Design the core of a holding brake's friction disc, which passes 20 N m from its lining to the hub on a motor shaft. The hub has 28 involute teeth of module 2 and 20°, with tips at 60 mm and roots at 51 mm diameter, thinned for 0.12 mm of play; the disc slides 0.2 mm along it at each release. A phenolic lining is moulded round the disc, from 68 to 98 mm diameter and 7 mm thick over both faces, and must not rely on adhesion. The brake runs dry. 3,000 a year are needed.

A flat plate does this job, so it is laser cut from 3.04 mm S355 with no tooling, and the spline is broached afterwards for an even fit.

At the 28 mm pitch radius, 20 N m is about 715 N. The disc's teeth are rounded off inside 54 mm diameter, so their flanks bear from there to the hub's tips. If only seven teeth touch, on roughly 3 × 3 mm each, they press at 11 MPa, so the plate needs no thicker boss. The spline's spaces reach 60.6 mm and its teeth come in to 52.4 mm, both clear of the hub, so only flanks touch.

The outside is 93 mm, which leaves lining round the rim. Eight 6 mm holes on an 80 mm circle let the compound join through the plate and carry the torque by shape. Each face keeps about 2 mm of lining.

The part in CadQuery (millimetres):

```python
"""Brake disc."""

import math
import cadquery as cq


def polar(radius, angle):
    return radius * math.cos(math.radians(angle)), radius * math.sin(math.radians(angle))


def circle_of(pcd, first, count):
    return [polar(pcd / 2, first + k * 360 / count) for k in range(count)]


DISC_D, DISC_T, DISC_HOLE_D, DISC_HOLES = 93, 3.04, 6, circle_of(80, 0, 8)  # the lining is keyed through these holes
SPLINE_MODULE = 2
SPLINE_TEETH = 28


def half_tooth(module, teeth, backlash, radius):
    """Half the angle that an involute tooth of 20 degrees takes at a radius."""
    pitch = module * teeth / 2
    base = pitch * math.cos(math.radians(20))
    involute = lambda r: math.tan(math.acos(base / r)) - math.acos(base / r)
    return math.degrees((math.pi * module / 2 - backlash) / 2 / pitch + involute(pitch) - involute(max(radius, base)))


def gear_outline(module, teeth, backlash, addendum=1.0, dedendum=1.25):
    """Involute teeth of 20 degrees, one of them on +X."""
    pitch = module * teeth / 2
    base, tip, root = pitch * math.cos(math.radians(20)), pitch + addendum * module, pitch - dedendum * module
    half = lambda r: half_tooth(module, teeth, backlash, r)
    low = max(base, root + 0.4 * module)
    foot = half(low) + math.degrees(0.25 * module / root)
    point = lambda r, angle: cq.Vector(*polar(r, angle))
    edges = []
    for k in range(teeth):
        middle = 360 * k / teeth
        for side in (-1, 1):
            on_flank = lambda r: point(r, middle + side * half(r))
            flank = cq.Edge.makeThreePointArc(on_flank(low), on_flank((low + tip) / 2), on_flank(tip))
            fillet = cq.Edge.makeTangentArc(on_flank(low), flank.tangentAt(0) * -1, point(root, middle + side * foot))
            edges += [fillet, flank] if side < 0 else [flank, fillet]
            if side < 0:
                edges.append(
                    cq.Edge.makeThreePointArc(
                        point(tip, middle - half(tip)), point(tip, middle), point(tip, middle + half(tip))
                    )
                )
        edges.append(cq.Edge.makeLine(point(root, middle + foot), point(root, middle + 360 / teeth - foot)))
    return cq.Wire.assembleEdges(edges)


def disc_spline():
    return gear_outline(SPLINE_MODULE, SPLINE_TEETH, 0, 1.15, 0.9)


spline = cq.Workplane("XY").add(disc_spline()).toPending().extrude(DISC_T, both=True)

plate = (
    cq.Workplane("XY")
    .circle(DISC_D / 2)
    .pushPoints(DISC_HOLES)
    .circle(DISC_HOLE_D / 2)
    .extrude(DISC_T / 2, both=True)
    .cut(spline)
)

result = plate
```
